A 22 mm gearmotor is to be fixed to a plastic bearing housing through this adapter, which carries the motor's reaction torque of up to 0.39 N m. The motor has a centring boss 12 mm in diameter and 2 mm high, and four M2.5 threads on a 17 mm circle, at 45° to the housing's long axis. The housing takes two 2.2 mm screws, 14.8 mm either side of the motor's axis, and has a flat face round a recess 22 mm in diameter. There is room for 40 × 24 mm across the axis. Two go in each product, 60 a year, inside a dry box.

The torque is small for metal: 390 N mm over screws 29.6 mm apart is 13 N on each. So 2 mm is thick enough, and the motor's boss then fills the plate's bore over its whole depth.

A flat laser-cut blank of 5052 aluminium does the whole job without bending or machining. It is 37 × 23 mm with 3 mm corners, inside the room given.

The 12.1 mm bore centres the motor on its boss. Separate holes for the M2.5 screws would leave webs only 1.1 mm wide beside that bore. Two crossed slots, 2.7 mm wide, run through the bore instead and reach all four screws. The heads bear on both sides of the slots, and the boss does the centring, so nothing is lost. Two 2.4 mm holes take the housing's screws.

CAD program (build123d, mm):

```python
"""Motor plate."""

from functools import cache
from build123d import *

CUT = Mode.SUBTRACT
MOTOR_PCD = 17
MOTOR_BOSS = 12
MOTOR_PLATE, MOTOR_PLATE_SCREW = (37, 23, 2), 14.8


@cache
def make_motor_plate():
    with BuildPart() as plate:
        with BuildSketch():
            RectangleRounded(*MOTOR_PLATE[:2], 3)
            Circle(MOTOR_BOSS / 2 + 0.05, mode=CUT)
            for angle in (45, 135):
                SlotCenterToCenter(MOTOR_PCD, 2.7, rotation=angle, mode=CUT)  # screw holes, open to the bore so as to leave no thin webs
            with GridLocations(2 * MOTOR_PLATE_SCREW, 0, 2, 1):
                Circle(1.2, mode=CUT)
        extrude(amount=MOTOR_PLATE[2])
    return plate.part


result = make_motor_plate()
```
